Five keys and a display window in a robot mower's console need one seal against hose water. Heights count upward from the clamp plate that presses it; x is forward and y left, from the drive axle. The deck's underside is at 3.0 mm and its top at 6.2 mm. It has 8.8 mm key holes at x -91, y 0, ±14 and ±28, and a window of 17 x 62 mm at x -62. The clear window's flange, 24 x 69 x 1.5 mm, lies on the plate. The plate is 1.52 mm thick and has 7 mm holes under the keys, and the switches' tops are at -1.8 mm. Six bosses of 6.4 mm join deck and plate at x -104, -78 and -46.5, y ±24. Fingers press the keys daily, in sun and frost; 20,000 a year.

One silicone mat does both jobs, since silicone stays soft in frost and stands the sun. It is pressed in a mould as a 1 mm sheet that lies on the window's flange, from 1.5 to 2.5 mm. Around the keys, where there is no flange, a ridge underneath reaches down to the plate and gives the same support.

On top are two beads, one round the keys and one round the window. They stand 1 mm high with tips of 0.4 mm, so they reach 3.5 mm and the deck presses them down by 0.5 mm. A narrow tip seals with little force.

The keys are 8 mm across, with 0.4 mm of room all round, and stand 2 mm above the deck. Under each a 4 mm nub reaches into the plate's hole and ends at -1.3 mm, 0.2 mm short of the plate's underside; a press pushes it through to the switch. The 0.5 mm left above the switch keeps it from being held down. Two holes of 6.8 mm clear the middle bosses.

The part in CadQuery (millimetres):

```python
"""Keypad. Origin on the clamp plate, drawn free. One bead runs round the keys and one round the window; plate and window flange squeeze them against the deck by 0.5, with 140 N in all."""

import cadquery as cq

SMALL_BOSS = 6.4
WALL = 3.2
DECK = 228
LCD_X = -62
LCD_VIEW = (17, 62)
KEY_X, KEYS, KEY_D, SWITCH_H, KEY_GAP = -91, [14 * k for k in range(-2, 3)], 8, 5, 0.5
MAT_T, MAT_BEAD, MAT_SQUEEZE, MAT_HALF, WINDOW = 1, 1, 0.5, 34.8, (24, 69, 1.5)
UNDER_DECK = DECK - WALL
PLATE_SCREWS = [(-78, -24), (-78, 24)]
PLATE_TOP = UNDER_DECK - WINDOW[2] - MAT_T - MAT_BEAD + MAT_SQUEEZE
KEY_BOARD_TOP = PLATE_TOP - 6.8


def stepped(x, size, radius, *levels):
    """A body on a rounded outline, through (stand-off, z) levels."""
    sections = [
        cq.Sketch()
        .rect(size[0] + 2 * by, size[1] + 2 * by)
        .vertices()
        .fillet(radius + by)
        .moved(cq.Location((0, 0, z)))
        for by, z in levels
    ]
    return cq.Workplane("XY", origin=(x, 0, 0)).placeSketch(*sections).loft(ruled=True)


def ridge(x, size, by, root, tip, land):
    """A bead round an outline, narrowing from 1.6 at its root to the land at its tip."""
    outer = stepped(x, size, 2, (by + 0.8, root), (by + land / 2, tip))
    inner = stepped(x, size, 2, (by - 0.8, root), (by - land / 2, tip))
    return outer.cut(inner)


low = WINDOW[2]
high, key_top = low + MAT_T, DECK + 2 - PLATE_TOP
keys = (15, 2 * (MAT_HALF - 1))

x0, x1 = KEY_X - 8.5, LCD_X + WINDOW[0] / 2 - 0.4
mat = (
    cq.Workplane("XY", origin=((x0 + x1) / 2, 0, low))
    .rect(x1 - x0, 2 * MAT_HALF)
    .extrude(MAT_T)
    .edges("|Z")
    .fillet(2)
    .union(ridge(KEY_X, keys, 0, high, high + MAT_BEAD, 0.4))
    .union(ridge(LCD_X, LCD_VIEW, 1.8, high, high + MAT_BEAD, 0.4))
    .union(ridge(KEY_X, keys, 0, low, 0, 1.4))
)

# each key, and the nub that reaches into the plate's hole
nub_tip = KEY_BOARD_TOP + SWITCH_H + KEY_GAP - PLATE_TOP
nub_root_r = 2 + 0.05 * (low - nub_tip)
key = (
    cq.Workplane("XZ", origin=(KEY_X, 0, 0))
    .polyline([
        (0, nub_tip),
        (2, nub_tip),
        (nub_root_r, low),
        (nub_root_r, high),
        (KEY_D / 2, high),
        (KEY_D / 2 - 0.2, key_top - 0.6),
        (KEY_D / 2 - 1, key_top),
        (0, key_top),
    ])
    .close()
    .revolve(360, (0, 0, 0), (0, 1, 0))
)
for y in KEYS:
    mat = mat.union(key.translate((0, y, 0)))

view = (
    cq.Workplane("XY", origin=(LCD_X, 0, 0))
    .rect(*LCD_VIEW)
    .extrude(high + 0.1)
    .edges("|Z")
    .fillet(2)
)
screws = (
    cq.Workplane("XY")
    .pushPoints(PLATE_SCREWS)
    .circle((SMALL_BOSS + 0.4) / 2)
    .extrude(high + 0.1)
)

result = mat.cut(view).cut(screws)
```
